Gears and screws work under a rising deck. A wall must travel with the lifting plate and keep fingers and dirt out at every height.

Heights are from the lifting plate's underside with the lift down, in mm; angles run anticlockwise from the vehicle's right, seen from above.
- Lifting plate: 19.05 thick, six-sided, corners of radius 36. Five flats lie 195.4 from the axis; the front side runs out to a nose of radius 36, centred 198 forward.
- M4 threads at mid-thickness: one in the middle of each flat facing 30°, 150° and 210°, and two on the rear flat, 15 either side of its middle. Two M3 threads for a sensor flag are in the flat facing 330°, 11 and 23 anticlockwise from its middle.
- The turning deck's underside is at 63.7.
- Round its opening, 7.6 outside the plate, the fixed cover's top is at 59.5.
- The plate rises 62 at most.
- 300 a year.

The wall has to close two gaps: to the deck above and to the fixed cover below. At full rise the cover's top is 2.5 mm below the plate's underside, so the wall hangs down 7 mm and still overlaps the cover by 4.5 mm. Its upper edge stops 3 mm under the deck, which turns. That makes it 67.7 mm high.

It is one strip of 1.52 mm 5052, laser-cut flat, with its corners rolled to follow the plate at 0.1 mm. Aluminium keeps the moving weight down. The thin sheet leaves 6 mm to the cover's opening.

The ends meet in a 1.2 mm seam in the middle of the rear flat. The two screws there stand either side of it and hold it shut, so no weld is needed. Holes of 5.5 mm for the M4 screws take up the error of rolling. The flag's two screws have 4.5 mm holes.

The part in build123d (millimetres):

```python
"""Skirt. Rises with the carriage (the lifting plate) and, with the deck above it, shuts in ring gear, pinion, screws and posts at every height.
z = 0 is the floor; the lifting plate's underside is at 232.95 with the lift down."""

from collections import namedtuple
from math import cos, pi, radians, sin, tan
from build123d import *

def polar(r, angle, about=(0, 0)):
    return about[0] + r * cos(radians(angle)), about[1] + r * sin(radians(angle))


def circle_of(d, count, start=0, about=(0, 0)):
    return [polar(d / 2, start + k * 360 / count, about) for k in range(count)]


T_SKIN = 1.52
T_DECK = 3.42
T_SPACER = 12.7
T_TABLE = 15.88
T_ARM = 19.05
T_CARRIER = T_TABLE
PITCH = {3: 0.5, 4: 0.7, 5: 0.8, 6: 1, 8: 1.25, 10: 1.5}
CLEAR = {3: 3.4, 4: 4.5, 5: 5.5, 6: 6.6, 8: 9, 10: 11}
SEAM_GAP = 0.6
DECK_TOP = 316
Z_CARRIER = DECK_TOP - T_DECK - T_CARRIER  # the deck's underside, 4.2 over the cover's edge round the opening; under the rated load its corners sag 1.5
MODULE = 2
HOLLOW_TEETH = 132
SCREW_TEETH = 52
STATION_R = MODULE * (HOLLOW_TEETH + SCREW_TEETH) / 2
RING_H = 32
Z_SPACER = Z_CARRIER - T_SPACER
Z_RING = Z_SPACER - RING_H
Z_CARRIAGE = Z_RING - T_ARM
CARRIAGE_LOBE = 36
CARRIAGE_NOSE_Y = 198
SKIRT_Z = 226
SKIRT_TOP = Z_CARRIER - 3
SKIRT_PLAY = 0.1
CARRIAGE_FLAT = STATION_R * cos(pi / 6) + CARRIAGE_LOBE
SKIRT_FLAT, SKIRT_SCREWS = CARRIAGE_FLAT + SKIRT_PLAY + T_SKIN, [(30, 0), (150, 0), (210, 0), (270, -15), (270, 15)]  # the way that a flat faces, and the place along it; the flag's screws hold a fifth flat
FLAG_ANGLE = -30
FLAG_SCREWS = (11, 23)
Holes = namedtuple("Holes", "kind spots along d depth blind")  # kind: plain, tapped, reamed or sunk (for a countersunk screw of size d)


def level(z, spots):
    return [(x, y, z) for x, y in spots]


def sink_d(d):
    return 2.24 * d + 0.2  # ISO 10642 head, just under flush


def pilot_depth(holes):
    """How deep a blind hole is drilled at its full diameter."""
    return holes.depth + (3 * PITCH[holes.d] if holes.kind == "tapped" else 1 if holes.kind == "reamed" else 0)


def hole_shape(holes):
    """One hole, from the origin along +z."""
    r = (CLEAR[holes.d] if holes.kind == "sunk" else holes.d) / 2
    side = [(r, 0), (r, holes.depth)]
    if holes.kind == "sunk":
        side[:1] = [(sink_d(holes.d) / 2, 0), (r, sink_d(holes.d) / 2 - r)]
    tip = holes.depth
    if holes.blind:
        core = r - {"tapped": PITCH.get(holes.d, 0) / 2, "reamed": 0.1}.get(holes.kind, 0)
        side += [(core, holes.depth), (core, pilot_depth(holes))] if core < r else []
        tip = pilot_depth(holes) + core / tan(radians(59))
    return Solid.revolve(Face(Wire.make_polygon([(x, 0, z) for x, z in [(0, 0), *side, (0, tip)]])), 360, Axis.Z)


def drill(*groups):
    """Takes groups of holes out of the part that is being built."""
    add([Plane(spot, z_dir=holes.along).location * hole_shape(holes) for holes in groups for spot in holes.spots], mode=Mode.SUBTRACT)


def carriage_plan(gap=0):
    """The carriage's outline: a hexagon round the six stations, drawn out to a nose for the turn drive."""
    stations = circle_of(2 * STATION_R, 6)
    with BuildSketch() as plan:
        Polygon(*stations[:2], (0, CARRIAGE_NOSE_Y), *stations[2:], align=None)
        offset(amount=CARRIAGE_LOBE + gap)
    return plan.sketch


def spots_of(places, spots):
    """Spots of a piece, as they lie in plan under each of its places."""
    return [tuple((place * Pos(x, y)).position)[:2] for place in places for x, y in spots]


Z_EDGE_SCREW = Z_CARRIAGE + T_ARM / 2


def edge_holes(kind, flat, z, places, d, depth, blind=False):
    """Level holes in the flats of carriage or skirt."""
    return [Holes(kind, level(z, spots_of([Rot(0, 0, angle)], [(flat, y)])), -Vector(polar(1, angle)), d, depth, blind) for angle, y in places]


FLAG_SPOTS = [(FLAG_ANGLE, y) for y in FLAG_SCREWS]

with BuildPart() as skirt:
    with BuildSketch(Plane.XY.offset(SKIRT_Z)):
        add(carriage_plan(SKIRT_PLAY + T_SKIN))
        add(carriage_plan(SKIRT_PLAY), mode=Mode.SUBTRACT)
        with Locations((0, -CARRIAGE_FLAT)):  # its seam
            Rectangle(2 * SEAM_GAP, 10, mode=Mode.SUBTRACT)
    extrude(amount=SKIRT_TOP - SKIRT_Z)
    drill(*edge_holes("plain", SKIRT_FLAT, Z_EDGE_SCREW, SKIRT_SCREWS, CLEAR[5], T_SKIN), *edge_holes("plain", SKIRT_FLAT, Z_EDGE_SCREW, FLAG_SPOTS, CLEAR[4], T_SKIN))

result = skirt.part
```
